Cables run up through the middle of a robot's vertical joint. This part keeps them off the turning drive and keeps the gear grease away from them.

- Datum: the reducer's output face, heights upward.
- It is held in the reducer's output, in a 74.98 mm bore (a press fit for 75 mm) from 4 to 70 mm, with a shoulder at 4 mm that leaves a 71 mm opening for the cables.
- The reducer's input, with a 77 mm bore, and a hollow shaft with a 78 mm bore turn round it at up to 1,575 rpm and must not touch it.
- A lip seal for a 75 mm shaft runs on it from 178 to 185 mm, turning ±185° at up to 90°/s.
- A plastic guard bush sits in its upper end, which must not rise above 185 mm.
- The cable bundle is 60 mm across and twists as the joint turns.
- 50 a year; grease outside, dry inside.

The seal decides the surface: it needs a hard, ground 75 mm diameter. Hardened tube, ground outside, is ordered to this size, so the part is only sawn to length and chamfered in the bore at its lower end, and needs no turning of its outside.

The same diameter serves the press fit in the reducer. With 66 mm of its length held there, the tube needs no flange or screws, and the shoulder sets its height. It is 181 mm long, from the shoulder at 4 mm to the top of the seal at 185 mm.

The wall is 3 mm. That leaves a 69 mm bore, 4.5 mm all round the 60 mm bundle, so that the cables can move as they twist. Outside, 1 mm stays free to the reducer's input and 1.5 mm to the turning shaft. The sawn upper edge would cut the cables; the guard bush covers it. Left plain, the lower edge would be just as sharp, and would lie bare, 1 mm inside the shoulder's 71 mm opening. So the bore has a smooth 1 mm x 45° chamfer at the lower end, which brings its mouth flush with that opening; 2 mm of the wall still stands on the shoulder.

The part in CadQuery (millimetres):

```python
"""Swing cable tube."""

import cadquery as cq

SWING_RV_BORE = 75
MOTOR_Z = 185
TUBE_BORE = 69
TUBE_STOP = 4
TUBE_MOUTH = 1  # smooth chamfer in the bore's lower end, flush with the shoulder's opening: it guards the cables

result = (
    cq.Workplane("XY", origin=(0, 0, TUBE_STOP))
    .circle(SWING_RV_BORE / 2)
    .circle(TUBE_BORE / 2)
    .extrude(MOTOR_Z - TUBE_STOP)
    .faces("<Z")
    .edges(cq.selectors.RadiusNthSelector(0))
    .chamfer(TUBE_MOUTH)
)
```
